Above the two lift arms of a model tractor, an adjustable link steadies the implement and sets its tilt; this is the link's body. It joins two M3 eye bolts that reach 13.5 mm from their eyes and are threaded over the last 10.2 mm. One of them carries a lock nut 1.5 mm thick, and threads of either hand are available. The distance between the eyes must be set by hand from 36 to 46 mm without taking the link off. One end swings between two ears 5.2 mm apart. The load is about 10 N, pull or push. The link is in full view, and 80 bodies are made a year.

Setting the length with both eyes fixed calls for a turnbuckle: right-hand thread at one end, left-hand at the other. Each turn then gives 2 × 0.5 = 1 mm.

The body is turned from brass rod, which threads cleanly and looks right. It is 27 mm long. With both bolts fully in, the eyes are 27 + 3.3 + 3.3 + 1.5 = 35.1 mm apart. At 46 mm each bolt still holds by at least 3 mm, ample for 10 N.

The threads are 10.2 mm deep, so each bolt can go in as far as its own thread. The 4.6 mm of solid metal between the two bores takes an M2 cross thread for a screw that serves as the handle.

The middle is 5.6 mm thick. Both ends taper to 4.2 mm, which lets them pass between the ears and leaves 0.6 mm of wall round the thread.

The part in CadQuery (millimetres):

```python
"""Top link. A turnbuckle: the thread at x = 0 is left-handed, so that each turn of the handle gives 1 of length."""

import cadquery as cq

EYE_BOLT_THREAD = 10.2
TOP_SLEEVE_L = 27
PITCH = 0.5

TOP_SLEEVE = [(0, 0), (0, 2.1), (9, 2.8), (TOP_SLEEVE_L - 9, 2.8), (TOP_SLEEVE_L, 2.1), (TOP_SLEEVE_L, 0)]
SLEEVE_THREAD = EYE_BOLT_THREAD

sleeve = cq.Workplane("XY").polyline(TOP_SLEEVE).close().revolve(360, (0, 0, 0), (1, 0, 0))

for end in ("<X", ">X"):
    sleeve = (
        sleeve.faces(end).workplane().hole(3 - PITCH, SLEEVE_THREAD + 2 * PITCH)
        .faces(end).workplane().hole(3, SLEEVE_THREAD)
    )

handle = cq.Workplane("XZ", origin=(TOP_SLEEVE_L / 2, 0, 0)).circle(2 / 2).extrude(3, both=True)

result = sleeve.cut(handle)
```
